- Two servo motors on a robot's elbow each drive a gear of 96 teeth, module 2, 20° pressure angle, at 140 mm centre distance. One piece should serve both.
- Datum: the motor shaft's shoulder.
- Shaft: 16 mm, 31 mm long, with a 5 × 5 × 25 mm key and an M5 thread in its end, for a 22 mm washer.
- The driven gear lies at 1 to 19 mm on one motor, and at 27 to 45 mm on the other. There, the first gear also turns in its place, and must be cleared.
- It goes in through a 95 mm bore.
- Peak 13 N m, up to 4200 rpm, oil splash.
- The mating teeth are thinned by 0.1 mm; flanks can't be ground after hardening.
- 600 a year.

The mate and centre distance fix the gear: 2 × 140 / 2 − 96 = 44 teeth. At 92 mm over the tips it passes the 95 mm bore.

One piece serves both motors because it can be turned round. It is 46 mm long, with 20 mm of teeth at one end and a 32 mm hub for the rest. With the teeth at the shoulder they cover the near gear; reversed, they cover the far one, each with 1 mm to spare at both sides. The hub leaves 140 − 98 − 16 = 26 mm to the other gear's tips.

Bore and keyway run right through, so either end can go first. The end washer bears on the pinion and draws it against the shoulder.

It is hobbed in 16MnCr5 and case-hardened, with the bore ground afterwards. Tooth force is only 13 / 0.044 = 295 N, so hardness is for wear at speed. Teeth 0.1 mm thin leave room for distortion.

CAD program (FreeCAD, mm):

```python
"""Wrist pinion."""

import math
import FreeCAD as App
import Part
from FreeCAD import Vector

KEY_SEAT = {4: (4, 2.5, 1.8), 5: (5, 3, 2.3), 6: (6, 3.5, 2.8), 10: (8, 5, 3.3)}  # DIN 6885 by width: height, depth in shaft, depth in hub


def polar(r, angle):
    return Vector(r * math.cos(math.radians(angle)), r * math.sin(math.radians(angle)), 0)


LONG_MOTOR_SHAFT = 16
LONG_MOTOR_KEY_W = 5


MODULE_4 = 2
PINION_4_TEETH = 44
PRESSURE_ANGLE = math.radians(20)
BACKLASH = 0.05  # in modules, off each gear's teeth: a mesh has 0.1, which leaves room for the quench, as the flanks are not ground after it


def half_tooth(module, teeth, r, backlash):
    """Half the angle that an involute tooth fills at radius r."""
    pitch = module * teeth / 2
    involute = lambda a: math.tan(a) - a
    return (math.pi * module / 2 - backlash) / (2 * pitch) + involute(PRESSURE_ANGLE) - involute(math.acos(min(pitch * math.cos(PRESSURE_ANGLE) / r, 1)))


def toothed(module, teeth):
    """The face of a spur gear, with a tooth on +x."""
    pitch = module * teeth / 2
    radii = pitch - 1.25 * module, pitch, pitch + module
    flank = lambda k, side: [polar(r, 360 * k / teeth + side * math.degrees(half_tooth(module, teeth, r, BACKLASH * module))) for r in radii]
    edges = []
    for k in range(teeth):
        up, down = flank(k, -1), flank(k, 1)[::-1]
        edges += [Part.Arc(*up).toShape(), Part.LineSegment(up[-1], down[0]).toShape(), Part.Arc(*down).toShape(),
                  Part.LineSegment(down[-1], flank((k + 1) % teeth, -1)[0]).toShape()]
    return Part.Face(Part.Wire(edges))


def tip_r(module, teeth):
    return module * (teeth / 2 + 1)


def turned(points):
    """A round solid about z from its half section, (r, z)."""
    corners = [Vector(r, 0, z) for r, z in points]
    face = Part.Face(Part.makePolygon(corners + corners[:1]))
    return face.revolve(Vector(0, 0, 0), Vector(0, 0, 1), 360)


PINION_4_LENGTH = 46
PINION_4_W = 20
HUB_R = 16
EDGE = 0.5

# Toothed rim, its tips chamfered at the bottom; the cone's seam lies in a tooth gap
chamfer_r = tip_r(MODULE_4, PINION_4_TEETH) - EDGE
chamfer = Part.makeCone(chamfer_r, chamfer_r + PINION_4_W, PINION_4_W)
chamfer.rotate(Vector(0, 0, 0), Vector(0, 0, 1), 180 / PINION_4_TEETH)
pinion = toothed(MODULE_4, PINION_4_TEETH).extrude(Vector(0, 0, PINION_4_W)).common(chamfer)

# Hub
hub = turned([(0, PINION_4_W), (HUB_R, PINION_4_W), (HUB_R, PINION_4_LENGTH - EDGE),
              (HUB_R - EDGE, PINION_4_LENGTH), (0, PINION_4_LENGTH)])
pinion = pinion.fuse(hub)

# Bore, chamfered at both ends
bore_r = LONG_MOTOR_SHAFT / 2
bore = turned([(0, 0), (bore_r + EDGE, 0), (bore_r, EDGE), (bore_r, PINION_4_LENGTH - EDGE),
               (bore_r + EDGE, PINION_4_LENGTH), (0, PINION_4_LENGTH)])
pinion = pinion.cut(bore)

# Keyway
top = bore_r + KEY_SEAT[LONG_MOTOR_KEY_W][2]
keyway = Part.makeBox(top, LONG_MOTOR_KEY_W, PINION_4_LENGTH, Vector(0, -LONG_MOTOR_KEY_W / 2, 0))
pinion = pinion.cut(keyway)

result = pinion
Part.show(result)
```
